This piece closes the top of a toy drone's nose and keeps the tilting camera in its bearings. Datum, in mm: x from the centre plane, y rearward, z from the ground.

- Lower shell: flat rim at z = 37.3. Pillars at (±26.4, −66.6) have a recess 3.8 wide and 0.8 deep, and pass a 1.7 mm screw from below.
- Upper shell: ends at y = −59.5 out to x = ±15.5, then slants to (±34, −66.3). Continue its outside: half width 32, crest falling from 46 to 43.
- Lamps: 3 mm, centred on the rim plane at x = ±23.3, shining through the front face at y = −76.8.
- Camera trunnions: 4.6 mm, at y = −71.3, z = 21.5, in slots open upward. The slots are 4.8 wide there, flare 3.2° a side, and cut 1.2 mm walls that start at x = ±12.3 at the rim and ±12.6 at the trunnions. A jammed servo lifts a trunnion with 4 N.

We need 200,000 a year.

The cover has to be a skin, half a lamp holder and a bearing cap at once, so I mould it in ABS with a 1.2 mm wall. The lamps are centred on the rim, so each hole becomes an open 3.1 mm notch and the mould needs no side core.

Two tongues hang from the cover into the trunnion slots. They end 0.15 mm above the trunnions, which can turn but not climb out. At the tip each tongue is 0.92 × 4.56 mm, so 4 N gives about 1 MPa. The tongues flare with the slots and enter freely.

Two 3.6 mm bosses reach 0.8 mm below the rim into the pillars' recesses. They locate the cover before the screws go in. Their 1.35 mm pilots let the screws cut their own thread. The rear edge keeps 0.1 mm back from the seam line, so the joint closes without forcing.

The part in FreeCAD (millimetres):

```python
"""Nose cover."""

import math
import FreeCAD as App
import Part
from FreeCAD import Vector

WALL = 1.2
DRAFT = 1.5
BOSS_DRAFT = 1
SHUT_OFF = 3.2                  # lean of an edge along which the halves of a mould shut on each other
LEAN = math.tan(math.radians(DRAFT))
PILOT_D = 1.35
BOSS_D = 3.6
REGISTER = 0.8
PILOT_DEPTH = 4.6
ARM_HEIGHT = 7
CHEEK_Z = 28.5                  # underside of the cheeks
ARM_GAP = 0.3                   # between an arm and each shell
FRONT_Z = CHEEK_Z + WALL + ARM_GAP
FRONT_SEAM = FRONT_Z + ARM_HEIGHT + ARM_GAP
LAMP_FACE_Y, DECK_CROWN = -76.8, 0.5
SPINE = [  # y, half width at the front seam's height, knuckle height, middle of the flank (x, z), deck half width, deck height
    (47, 14.8, 36.5, 14.2, 39.4, 12.9, 42.0), (42, 16.4, 36.3, 15.5, 39.4, 13.7, 42.3), (36.5, 18.1, 36.1, 16.5, 39.4, 14.1, 42.5),
    (29, 20.1, 35.8, 17.6, 39.3, 14.5, 42.7), (14, 21.7, 35.8, 18.7, 39.4, 15.1, 43.1), (-1.5, 22.1, 36.6, 19.2, 39.9, 15.8, 43.3),
    (-16.5, 22.4, 38.3, 19.6, 40.7, 16.6, 43.3), (-24, 23.8, 39.1, 20.2, 41.0, 16.9, 43.2), (-32, 27.8, 39.6, 21.2, 41.1, 17.1, 43.0),
    (-39.5, 30.3, 39.7, 21.0, 40.8, 17.2, 42.8), (-47, 31.5, 39.6, 20.2, 40.4, 17.0, 42.5), (-55, 32.1, 39.4, 19.8, 40.2, 16.6, 42.1),
    (-60, 31.6, 39.3, 19.6, 40.1, 16.4, 41.5), (-66, 30.4, 39.1, 19.6, 39.7, 16.2, 40.7), (-74, 28, 38.6, 19.6, 39.0, 16, 39.8)]
BARREL = [(-47, 30.2, 46.4), (-55, 31.6, 46.4), (-61, 32.1, 46.0), (-67, 32.1, 44.9), (-79, 31.1, 42.2)]      # y, outer side, crest
EYE = (25.4, -57.2, 43)
EYE_TILT = 35
EYE_HEADING = 60
NOSE_SEAM = [(15.5, -59.5), (34, -66.3)]
BROW = [(8.5, -68.3), (33, -84)]
LAMP_X = 23.3
NOSE_SCREW = (26.4, -66.6)
BAY_X = 12.3
TILT_Y = -71.3
TILT_Z = 21.5
TRUNNION_D = 4.6
SLOT_HALF = 2.28


def polar(r, angle):
    return (r * math.cos(math.radians(angle)), r * math.sin(math.radians(angle)))


def symmetric(half):
    return [*half, *[(-p[0], *p[1:]) for p in reversed(half)]]


def rect(x0, x1, y0, y1):
    return [(x0, y0), (x1, y0), (x1, y1), (x0, y1)]


def outline(corners, inset, plane, eased=False):
    """A closed wire through corners (x, y, radius), moved inward by inset. eased: each radius is the length of a soft blend instead."""
    if sum(a[0] * b[1] - a[1] * b[0] for a, b in zip(corners, [*corners[1:], corners[0]])) < 0:
        corners = corners[::-1]
    given, count, moved, edges = [Vector(c[0], c[1], 0) for c in corners], len(corners), [], []
    for i, p in enumerate(given):
        u, v = (p - given[i - 1]).normalize(), (given[(i + 1) % count] - p).normalize()
        half = math.atan2(u.cross(v).z, u.dot(v)) / 2
        r = corners[i][2] if len(corners[i]) > 2 else 0
        back = r - inset * math.tan(half) if eased else (r - math.copysign(1, half) * inset) * abs(math.tan(half))
        back = max(back, 0.15 if eased else 0.1 * abs(math.tan(half))) if r else 0
        side = Vector(-u.y - v.y, u.x + v.x, 0).normalize()
        moved.append((p + side * (inset / math.cos(half)), u, v, half, back))
    ends = []
    for i, (p, u, v, half, back) in enumerate(moved):
        fit = [1, 1]
        if eased and back:
            fit = [min(1, 0.9 * (q[0] - p).Length / (back + q[4])) for q in (moved[i - 1], moved[(i + 1) % count])]
        a, b = p - u * (back * fit[0]), p + v * (back * fit[1])
        middle = p + ((a + b) * 0.5 - p) * (1 / (1 + math.cos(half)))   # of a round corner
        ends.append([plane.multVec(q) for q in (a, p, b, middle)] + [back])
    for i, (a, p, b, middle, back) in enumerate(ends):
        if back and eased:
            curve = Part.BezierCurve()
            curve.setPoles([a, p, b])
            edges.append(curve.toShape())
        elif back:
            edges.append(Part.Arc(a, middle, b).toShape())
        edges.append(Part.LineSegment(b, ends[(i + 1) % count][0]).toShape())
    return Part.Wire(edges)


def prism(corners, z0, z1, draft, inset=0.0):
    """The outline at z0, narrowing toward z1 by the draft; a negative draft widens it."""
    grown = inset + abs(z1 - z0) * math.tan(math.radians(draft))
    return Part.makeLoft([outline(corners, d, App.Placement(Vector(0, 0, z), App.Rotation())) for z, d in ((z0, inset), (z1, grown))], True, True)


def block(x0, x1, y0, y1, z0, z1, draft):
    return prism(rect(x0, x1, y0, y1), z0, z1, draft)


def across(corners, x0=-60, x1=60, inset=0.0):
    """A side view (y, z) drawn out along x."""
    plane = App.Placement(Vector(x0, 0, 0), App.Rotation(Vector(1, 1, 1), 120))
    return Part.Face(outline(corners, inset, plane)).extrude(Vector(x1 - x0, 0, 0))


def pair(*shapes):
    return [copy for shape in shapes for copy in (shape, shape.mirror(Vector(0, 0, 0), Vector(1, 0, 0)))]


def stations(rows, count):
    """Rows at even steps on smooth curves through the given ones, without overshoot."""
    steps = [b[0] - a[0] for a, b in zip(rows, rows[1:])]
    rates = [[(v - u) / h for u, v in zip(a, b)] for a, b, h in zip(rows, rows[1:], steps)]
    slopes = [rates[0], *([2 * p * q / (p + q) if p * q > 0 else 0 for p, q in zip(a, b)] for a, b in zip(rates, rates[1:])), rates[-1]]
    out = []
    for i in range(count):
        s = rows[0][0] + sum(steps) * i / (count - 1)
        k = max(j for j, h in enumerate(steps) if j == 0 or (s - rows[j][0]) / h >= 0)
        t, h = (s - rows[k][0]) / steps[k], steps[k]
        out.append([(1 + 2 * t) * (1 - t) ** 2 * a + t * (1 - t) ** 2 * h * p + t * t * (3 - 2 * t) * b + t * t * (t - 1) * h * q
                    for a, b, p, q in zip(rows[k], rows[k + 1], slopes[k], slopes[k + 1])])
    return out


def hull(sections, inset):
    """A loft along y through front views (y, corners)."""
    upright = App.Rotation(Vector(1, 0, 0), 90)
    wires = [outline(corners, inset, App.Placement(Vector(0, y, 0), upright), eased=True) for y, corners in sections]
    return Part.makeLoft(wires, True, False, False, 8)


def boss(at, tip, root):
    h = root - tip
    return Part.makeCone(BOSS_D / 2, BOSS_D / 2 + h * math.tan(math.radians(BOSS_DRAFT)), h, Vector(*at, tip))


def pilot(at, tip):
    return Part.makeCylinder(PILOT_D / 2, PILOT_DEPTH + 0.1, Vector(*at, tip - 0.1))


def past_seam(z):
    """All that lies between the seam of the shells and the height z."""
    return Part.makeBox(160, 100, abs(z - FRONT_SEAM), Vector(-80, -120, min(z, FRONT_SEAM)))


def over_eye(depth):
    """All that lies above the plane of the eye, sunk by depth."""
    normal = Vector(*polar(math.sin(math.radians(EYE_TILT)), EYE_HEADING), math.cos(math.radians(EYE_TILT)))
    return Part.makeCylinder(80, 80, Vector(*EYE) - normal * depth, normal)


def upper_form(inset):
    """The outside of the nose as one solid, or what lies inset under it."""
    low = 12 - inset * 2
    creases = (0, 0) if inset else (1.3, 0.7)  # they are softened on the outside only
    spine = [(y, symmetric([(w + LEAN * (FRONT_SEAM - low), low), (w + LEAN * (FRONT_SEAM - knuckle), knuckle, creases[0]), (xm, zm, 2.2),
                            (deck, top - DECK_CROWN, creases[1]), (deck * 0.45, top, 6)]))
             for y, w, knuckle, xm, zm, deck, top in stations(SPINE, 31)]
    barrel = [(y, [(BAY_X - LEAN * (FRONT_SEAM - 30), 30), (w + LEAN * (FRONT_SEAM - 30), 30), (w - LEAN * (top - FRONT_SEAM), top, 6.3), (19, top, 4.2), (BAY_X + 0.04, FRONT_SEAM + 1.2, 0.8)])
              for y, w, top in stations(BARREL, 9)]
    lamp = hull(barrel, inset).cut(over_eye(inset * 1.4))
    lamp = lamp.common(across([(LAMP_FACE_Y - 10 * LEAN, FRONT_SEAM - 10), (-40, FRONT_SEAM - 10), (-40, FRONT_SEAM + 15), (LAMP_FACE_Y + 15 * LEAN, FRONT_SEAM + 15)], inset=inset))
    form = hull(spine, inset)
    form = form.cut(prism(symmetric([BROW[1], (*BROW[0], 8)]), FRONT_SEAM - 30, 48, -DRAFT, 30 * LEAN - inset))
    return form.fuse(pair(lamp)).removeSplitter()


def upper_skin():
    return upper_form(0).cut(past_seam(0)).cut(upper_form(WALL))


def nose_side(gap):
    """All that lies ahead of the seam of the nose cover."""
    return prism(symmetric([(NOSE_SEAM[1][0], -95), NOSE_SEAM[1], (*NOSE_SEAM[0], 6)]), FRONT_SEAM - 1, 50, -1, gap)


def lamp_hole():
    return Part.makeCylinder(3.1 / 2, 4, Vector(LAMP_X, LAMP_FACE_Y - 1, FRONT_SEAM), Vector(0, 1, 0))


mid_wall = upper_form(WALL / 2)
cover = upper_skin().common(nose_side(0.1))
cover = cover.fuse(pair(boss(NOSE_SCREW, FRONT_SEAM - REGISTER, 46).common(mid_wall)))
cover = cover.cut(pair(pilot(NOSE_SCREW, FRONT_SEAM - REGISTER), lamp_hole()))
# tongues that close the trunnion slots
tip = TILT_Z + TRUNNION_D / 2 + 0.15
tongue = block(BAY_X + 0.15, BAY_X + 1.07, TILT_Y - 5, TILT_Y + 5, tip, 42, -0.52)
tongue = tongue.common(block(0, 30, TILT_Y - SLOT_HALF, TILT_Y + SLOT_HALF, tip, 42, -SHUT_OFF))
tongue = tongue.cut(past_seam(50).cut(mid_wall))
cover = cover.fuse(pair(tongue)).removeSplitter()

result = cover
Part.show(result)
```
